Design the front wall of a small robot's box, 180 mm wide, which carries its displays and buttons. Measured from the middle of the top edge, two display modules centre at x = 23, 21 and 56 mm down; each has a lit block of 30 x 14 mm standing 6.5 mm off its board, with screw holes on 38 x 20. Two push buttons with threaded bodies of 16 and 12 mm go at x = -57, 21 and 54 mm down, and are pressed by the public. The 8 mm side walls butt against the back at x = ±86 and are fixed 10, 40 and 70 mm down. The floor meets the wall 79.5 mm down at its outer face and rises 7° to the rear; its screws at x = ±40 and pins at ±65 enter square to the floor. Ten are needed yearly, for indoor use.

Plywood 8 mm thick suits this wall: it takes screws in its face and its lower edge, and ten a year can be sawn and routed without tooling. The lower edge is bevelled by 7°, from 79.5 mm high outside to 78.5 mm inside, so that it sits flat on the sloping floor.

The display windows are 31.6 x 15.4 mm, 0.7 to 0.8 mm clear along the sides, with corners of the cutter's 1.6 mm radius, which leave 0.4 mm at the corners of the lit block. The boards lie against the back, so the lit faces end 1.5 mm behind the front. Their pilots go 5 mm deep and do not show outside.

The buttons pass through holes 0.4 mm over their threads and are clamped by their nuts. Screws into the side walls are countersunk from the front. The floor's screws lean 7° in this panel, so their holes start 3 mm from the inner face and stay inside the thickness. At the brief's x = ±40, though, the right-hand hole would pass only 0.4 mm from the pilot of the lower display's screw at x = 42, and 0.35 mm from that display's window, so a drill that wanders a little would break through and the two screws would meet. This wall therefore has the holes at x = ±50, which leaves 6.4 mm between the pilots, and 3 mm on the left to the hole of the 12 mm button. The floor's designer is asked to move the floor's two front screw holes 10 mm outward, from x = ±40 to ±50, to match.

The model, in FreeCAD:

```python
"""Front panel, drawn lying on its inner face: x right, y up from the top edge, z from the inner face to the front.

Places are first given in the deck frame: x right, y to the rear, z up from the top of the box's lid,
with the panel's top edge at z = -12 and its front face at y = -80.
"""

from math import radians, tan
import FreeCAD as App
import Part
from FreeCAD import Vector

PLY = 8
BOX_WIDTH = 180
WEDGE = 7
FRONT_Y, FLOOR_Z = -80, -91.5
FRONT_GAP = 4
FRONT_TOP = -PLY - FRONT_GAP
WALL_X = (BOX_WIDTH - PLY) / 2
FRONT_SCREW_Z = (-22, -52, -82)
END_SCREW_X, END_SCREW_Y = (50, 40), (5, 288.6)  # front and rear; the front screws pass clear of the lower display's
DOWEL_LENGTH = 12
DOWEL_SUNK = 5.5
DOWEL_HOLES = (2.4, 2.8)
END_DOWEL_X = 65
DISPLAY_X, DISPLAY_Z = 23, (-33, -68)
DISPLAY_WINDOW, DISPLAY_HOLES = (31.6, 15.4), (38, 20)
ROUTER_RADIUS = 1.6
BUTTON_X, POWER_BUTTON_Z, START_BUTTON_Z = -57, -33, -66
POWER_BUTTON_D, START_BUTTON_D, BUTTON_PLAY = 16, 12, 0.4
WOOD_HEAD = 5
WOOD_CLEAR = 2.8
WOOD_PILOT = 1.7
BOX_SCREW = 25
BOARD_PILOT = 1.5
DISPLAY_SCREW = 6.5
PCB = 1.6
SIDES = (-1, 1)


def floor_z(y):
    """Height of the bottom panel's inner face in the deck frame."""
    return FLOOR_Z + (y - FRONT_Y) * tan(radians(WEDGE))


def corners(size, at=(0, 0)):
    return [(at[0] + i * size[0] / 2, at[1] + j * size[1] / 2) for i in SIDES for j in SIDES]


def pos(x, y, z=0):
    return App.Placement(Vector(x, y, z), App.Rotation())


def rot_x(angle):
    return App.Placement(Vector(0, 0, 0), App.Rotation(Vector(1, 0, 0), angle))


def inward(place):
    return place.Rotation.multVec(Vector(0, 0, -1))


def drill(places, d, depth):
    """Holes that go in along -z of each place."""
    return [Part.makeCylinder(d / 2, depth, place.Base, inward(place)) for place in places]


def countersink(places, depth):
    """Seats for 2.5 mm countersunk wood screws."""
    hole, head = WOOD_CLEAR / 2, WOOD_HEAD / 2 + 0.1
    seats = [Part.makeCone(head, hole, head - hole, place.Base, inward(place)) for place in places]
    return drill(places, WOOD_CLEAR, depth) + seats


UNDER = rot_x(180)
TO_FRONT = rot_x(90)
IN_BASE = pos(0, FRONT_Y, FLOOR_Z) * rot_x(WEDGE)
IN_FRONT = pos(0, FRONT_Y + PLY, FRONT_TOP) * TO_FRONT
IN_BOTTOM = IN_BASE * pos(0, 0, -PLY)
IN_DISPLAY = [pos(DISPLAY_X, FRONT_Y + PLY, z) * TO_FRONT for z in DISPLAY_Z]
FRONT_SCREWS = [pos(i * WALL_X, FRONT_Y, z) * TO_FRONT for i in SIDES for z in FRONT_SCREW_Z]
END_SCREWS = [IN_BOTTOM * pos(i * END_SCREW_X[0], END_SCREW_Y[0]) * UNDER for i in SIDES]
END_DOWELS = [IN_BASE * pos(i * END_DOWEL_X, END_SCREW_Y[0], -DOWEL_SUNK) * UNDER for i in SIDES]
DISPLAY_SCREWS = [place * pos(x, y, -PCB) * UNDER for place in IN_DISPLAY for x, y in corners(DISPLAY_HOLES)]


def seen_from(panel, heads):
    return [panel.inverse() * head for head in heads]


PILOTS = [
    (seen_from(IN_FRONT, END_SCREWS), WOOD_PILOT, BOX_SCREW + 1),
    (seen_from(IN_FRONT, END_DOWELS), DOWEL_HOLES[1], DOWEL_LENGTH + 1),
    (seen_from(IN_FRONT, DISPLAY_SCREWS), BOARD_PILOT, DISPLAY_SCREW),
]


def pilot_holes():
    return [hole for heads, d, length in PILOTS for hole in drill(heads, d, length + 0.1)]


def end_panel_section(top, inner_y, outer_y):
    """Section of an end panel, whose lower edge is bevelled to the wedge."""
    x = -BOX_WIDTH / 2
    points = [
        Vector(x, 0, 0),
        Vector(x, 0, PLY),
        Vector(x, floor_z(outer_y) - top, PLY),
        Vector(x, floor_z(inner_y) - top, 0),
    ]
    return Part.Face(Part.makePolygon(points + points[:1]))


def display_window(x, y):
    width, height = DISPLAY_WINDOW
    window = Part.makeBox(width, height, PLY, Vector(x - width / 2, y - height / 2, 0))
    return window.makeFillet(ROUTER_RADIUS, [e for e in window.Edges if e.BoundBox.ZLength > PLY / 2])


panel = end_panel_section(FRONT_TOP, FRONT_Y + PLY, FRONT_Y).extrude(Vector(BOX_WIDTH, 0, 0))

openings = [display_window(DISPLAY_X, z - FRONT_TOP) for z in DISPLAY_Z]
for z, d in ((POWER_BUTTON_Z, POWER_BUTTON_D), (START_BUTTON_Z, START_BUTTON_D)):
    openings.append(Part.makeCylinder((d + BUTTON_PLAY) / 2, PLY, Vector(BUTTON_X, z - FRONT_TOP, 0)))

panel = panel.cut(openings)
panel = panel.cut(countersink(seen_from(IN_FRONT, FRONT_SCREWS), PLY))
panel = panel.cut(pilot_holes())

result = panel.removeSplitter()
Part.show(result)
```
